The front of a benchtop controller's case carries a touch panel, a mains switch and an earthing socket. Positions count from the middle of its lower edge. The panel's frame is 200 x 146 mm, centred 133 mm up. Its body behind is 178 x 130 mm, and it takes M3 screws from the rear at x = ±95, 73 and 193 mm up. The rocker switch snaps into 12.8 x 19.1 mm at x = 95, 19 mm up. The earthing socket has an M8 neck, at x = -98, 18 mm up. The case's side plates have their inner faces at x = ±116.5, with M3 screws 13 mm behind the front face, 30 and 222 mm up. The lid's underside is 235.5 mm up. The panel weighs 0.6 kg and is pressed by finger all day. 400 fronts a year.

The front must stay flat behind a touch panel, and must be held from the sides so that no screws show on its face. I make it a shallow channel of 1.5 mm DC01, laser cut and folded, with flanges 23 mm deep at both sides. They stiffen the sheet and hold M3 clinch nuts for the side plates' screws.

It is 233 mm wide, to fit between the side plates, and 235 mm high, which leaves 0.5 mm under the lid.

The window is 180 x 132 mm, so the panel's body has 1 mm all round. The screw holes beside it keep 3.3 mm of metal to the window's edge. That is narrow, but the panel's own frame backs it once it is screwed on.

The switch's opening is cut to its snap size. The earthing socket gets an 8.2 mm round hole and is held by a nut from behind, over a serrated washer that bites through the front's paint. The earth wire on the socket then earths the front too, which it needs because it carries a mains switch. All openings come from the same laser cut as the outline.

The part in OpenSCAD (millimetres):

```openscad
// Controller front. z counts from the bench, 10 mm below the front's lower edge; its front face lies at y = 1.

$fn = 96;
eps = 0.01;

function grid(us, vs) = [for (u = us, v = vs) [u, v]];
function both(half, middle = 0) = [middle - half, middle + half];

CLEAR_3 = 3.4;
EDGE_BREAK = 0.25;
NUT_HOLE_3 = 4.2;  // for clinch nuts and standoffs
THIN = 1.5;
CONTROLLER_X = 118;
CONTROLLER_Z = [10, 247];
CONTROLLER_IN = CONTROLLER_X - THIN;
CONTROLLER_SCREWS = grid([14], [40, 232]);
PANEL_Z = 143;
PANEL_SIZE = [200, 146];
PANEL_SCREWS = grid(both(95), both(60, PANEL_Z));
ROCKER_AT = [95, 29];
ROCKER_SIZE = [12.8, 19.1];
EARTH_JACK_AT = [-98, 28];
EARTH_JACK_D = 8.2;

FACE_Y = 1;
FLANGE_Y = 24;
HEIGHT = CONTROLLER_Z[1] - THIN - 0.5 - CONTROLLER_Z[0];

// Centres of the corner arcs of a rectangle rounded by r.
function corners(u, v, r) = grid([u[0] + r, u[1] - r], [v[0] + r, v[1] - r]);

// A rounded block with its top and bottom edges broken.
module block(u, v, r, h) {
    hull()
        for (c = corners(u, v, r))
            translate(c) {
                cylinder(r = r - EDGE_BREAK, h = h);
                translate([0, 0, EDGE_BREAK])
                    cylinder(r = r, h = h - 2 * EDGE_BREAK);
            }
}

// Cutter for a rounded opening with broken edges at both ends.
module rounded_opening(u, v, r, h) {
    hull()
        for (c = corners(u, v, r))
            translate([c[0], c[1], -eps])
                cylinder(r = r, h = h + 2 * eps);
    for (end = [0, 1])
        translate([0, 0, end * h])
            mirror([0, 0, end])
                hull()
                    for (c = corners(u, v, r))
                        translate([c[0], c[1], -eps])
                            cylinder(r1 = r + EDGE_BREAK + eps, r2 = r - eps, h = EDGE_BREAK + 2 * eps);
}

// Cutter for a square-cornered opening with broken edges at both ends.
module square_opening(size, h) {
    wide = [for (s = size) s + 2 * (EDGE_BREAK + eps)];
    narrow = [for (s = size) s - 2 * eps];
    translate([0, 0, h / 2])
        cube([size[0], size[1], h + 2 * eps], center = true);
    for (end = [0, 1])
        translate([0, 0, end * h])
            mirror([0, 0, end])
                translate([0, 0, -eps])
                    linear_extrude(height = EDGE_BREAK + 2 * eps, scale = [narrow[0] / wide[0], narrow[1] / wide[1]])
                        square(wide, center = true);
}

module drill(spots, d) {
    for (spot = spots)
        translate([spot[0], spot[1], -eps])
            cylinder(d = d, h = THIN + 2 * eps);
}

// The folded sheet: a face with a flange at either side.
module folded_sheet() {
    x = CONTROLLER_IN;
    inner = x - THIN;
    beyond = FLANGE_Y + 10;
    break_y = FLANGE_Y - EDGE_BREAK;

    translate([0, 0, CONTROLLER_Z[0]])
        difference() {
            intersection() {
                block(both(x), [FACE_Y, beyond], 2 * THIN, HEIGHT);
                // outer edges of the flange ends
                translate([0, 0, -1])
                    linear_extrude(height = HEIGHT + 2)
                        polygon([
                            [-x - break_y, 0], [x + break_y, 0],
                            [x - EDGE_BREAK, FLANGE_Y], [-x + EDGE_BREAK, FLANGE_Y]
                        ]);
            }
            rounded_opening(both(inner), [FACE_Y + THIN, beyond], THIN, HEIGHT);
            // inner edges of the flange ends
            translate([0, 0, -1])
                linear_extrude(height = HEIGHT + 2)
                    polygon([
                        [-inner + eps, break_y - eps], [inner - eps, break_y - eps],
                        [inner + EDGE_BREAK + eps, FLANGE_Y + eps], [-inner - EDGE_BREAK - eps, FLANGE_Y + eps]
                    ]);
        }
}

module controller_front() {
    difference() {
        folded_sheet();

        translate([0, FACE_Y + THIN, 0])
            rotate([90, 0, 0]) {
                rounded_opening(both(PANEL_SIZE[0] / 2 - 10), both(PANEL_SIZE[1] / 2 - 7, PANEL_Z), 2, THIN);
                translate(ROCKER_AT)
                    square_opening(ROCKER_SIZE, THIN);
                drill(PANEL_SCREWS, CLEAR_3);
                drill([EARTH_JACK_AT], EARTH_JACK_D);
            }

        // clinch nuts in both flanges
        for (spot = CONTROLLER_SCREWS)
            translate([0, spot[0], spot[1]])
                rotate([0, 90, 0])
                    cylinder(d = NUT_HOLE_3, h = 2 * CONTROLLER_IN + 2, center = true);
    }
}

controller_front();
```
